Four rod joints have to meet at the bottom of a laser platform, and this part holds them. Work from the platform's centre line, x across, y rearward.

- On top stands a 20 x 40 mm profile over x = ±20, y = 18 to 38, with M5 threads at (±10, 28) and 2.5 mm pin holes at (±17.9, 20.1).
- Two balls hang on M6 studs at (±10.5, 0), 7.5 mm below your underside.
- Two more hang at (±51, 107), 30.5 mm below it.
- Struts land on top with M4 screws at (±51, 96.1).
- A laser case, 60 mm square, passes down behind the profile from y = 38 to 98.

Any ball may see 165 N across, 110 N along the row and 60 N vertically. The laser's aim depends on these positions to within tenths. Outdoor use, ten a year.

The rear balls lie on both sides of the laser case, so the plate becomes a fork: a body under the profile and two arms running back to y = 118. The arms start at x = 43, 13 mm clear of the case.

Each arm is 15 x 6 mm. A 165 N side load acts 60 mm behind the arm's root, and in-plane bending gives 165 x 60 / 225 = 44 MPa. Even without help from the strut, the hanging ball's 110 N, 33.5 mm below the middle of the arm's thickness, adds 41 MPa and its 60 N vertically 40 MPa. The 165 N, acting equally far below, also twists it with about 40 MPa of shear. 6061-T6 carries all of this together.

A tongue reaches forward to y = −8 for the two front balls.

It is milled from plate because the aim depends on hole positions. All four M6 threads and both 2.48 mm pin holes are cut in one setting, with the pin holes within 0.03 mm. Inside corners have a 3.5 mm radius for the cutter.

The model, in build123d:

```python
"""Lower yoke."""

import math
from functools import cache
from build123d import *

CLEAR = {3: 3.4, 4: 4.5, 5: 5.5, 6: 6.6, 8: 9}  # clearance holes
PROFILE = 40
LEG_X = 238
BEAM_X = LEG_X - PROFILE
BEAM_FACE = BEAM_X - PROFILE / 2
TRACK_RISE = 9
TRACK_X = BEAM_FACE - TRACK_RISE
WEB_BACK = TRACK_X - TRACK_RISE
WEB = 8
WEB_Z = 190
WEB_HEIGHT = 113
WEB_FACE = WEB_BACK - WEB
SHELF = 8
BALL_WIDTH = 9
SPACER = 3
BALL_LIFT = BALL_WIDTH / 2 + SPACER
CARRIAGE_BALLS = {"middle": (105.5, 10, WEB_Z + SHELF + BALL_LIFT), "top": (WEB_FACE + WEB / 2, 40, WEB_Z + WEB_HEIGHT + BALL_LIFT), "low": (146, 117, WEB_Z - BALL_LIFT)}
MIDDLE_BALL_X = 10.5
HEAD_BALLS = {k: tuple(p - m + o for p, m, o in zip(ball, CARRIAGE_BALLS["middle"], (MIDDLE_BALL_X, 0, 0))) for k, ball in CARRIAGE_BALLS.items()}
YOKE, YOKE_R, YOKE_INNER_R = 6, 2, 3.5
MOUNT = 20
MOUNT_FRONT = 18
MOUNT_LENGTH = 70
MOUNT_BACK = MOUNT_FRONT + MOUNT
MOUNT_HOLES = [(s * MOUNT / 2, MOUNT_FRONT + MOUNT / 2) for s in (-1, 1)]
YOKE_BACK = MOUNT_BACK - 0.5
DOWEL_FIT = 0.02
MOUNT_DOWEL = 2.5
MOUNT_DOWEL_INSET = 2.1
MOUNT_DOWELS = [(s * (MOUNT - MOUNT_DOWEL_INSET), MOUNT_FRONT + MOUNT_DOWEL_INSET) for s in (-1, 1)]
LOWER_YOKE_OUTLINE = [(0, -8), (12, -8), (19, -1), (19, MOUNT_FRONT), (46, MOUNT_FRONT), (58, 28), (58, 118), (43, 118), (43, 47), (34, YOKE_BACK), (0, YOKE_BACK)]
STRUT = 4
STRUT_ANGLE = 60
STRUT_FOOT = 21
STRUT_FRONT = 22
STRUT_HOLE = 6
STRUT_X, STRUT_DROP = HEAD_BALLS["low"][0], MOUNT_LENGTH - STRUT
STRUT_RUN = STRUT_DROP / math.tan(math.radians(STRUT_ANGLE))
STRUT_LENGTH = 2 * STRUT_FOOT + STRUT_RUN
STRUT_SCREWS = (STRUT_FRONT + STRUT_HOLE, STRUT_FRONT + STRUT_LENGTH - STRUT_HOLE)
Z = Vector(0, 0, 1)


def both_sides(half):
    """An outline from its half at x >= 0."""
    return [*half, *[(-x, y) for x, y in reversed(half) if x]]


def outline(points, outer=0, inner=0):
    """A polygon with its outside and inside corners rounded."""
    if sum(a[0] * b[1] - a[1] * b[0] for a, b in zip(points, points[1:] + points[:1])) < 0:
        points = points[::-1]
    with BuildSketch(mode=Mode.PRIVATE) as sketch:
        Polygon(*points, align=None)
        for a, b, c in zip(points[-1:] + points, points, points[1:] + points[:1]):
            turn = (b[0] - a[0]) * (c[1] - b[1]) - (b[1] - a[1]) * (c[0] - b[0])
            if turn and (radius := outer if turn > 0 else inner):
                fillet(sketch.vertices().sort_by_distance((*b, 0))[0], radius)
    return sketch.sketch


def holes(points, d, plane=Plane.XY):
    """Through holes, square to a plane."""
    with Locations(*[plane.location * Pos(*p) for p in points]):
        Cylinder(d / 2, 1500, mode=Mode.SUBTRACT)


LOWER_YOKE_M6 = [(s * HEAD_BALLS[k][0], HEAD_BALLS[k][1]) for k in ("middle", "low") for s in (-1, 1)]
UPPER_YOKE_M4, LOWER_YOKE_M4 = ([(s * STRUT_X, y) for s in (-1, 1)] for y in STRUT_SCREWS)


def yoke(plan, balls, struts):
    with BuildPart() as piece:
        extrude(plan, YOKE, dir=Z)
        holes(balls, 6)
        holes(struts, 4)
        holes(MOUNT_HOLES, CLEAR[5])
        holes(MOUNT_DOWELS, MOUNT_DOWEL - DOWEL_FIT)
    return piece.part


@cache
def make_lower_yoke():
    return yoke(outline(both_sides(LOWER_YOKE_OUTLINE), YOKE_R, YOKE_INNER_R), LOWER_YOKE_M6, LOWER_YOKE_M4)


result = make_lower_yoke()
```
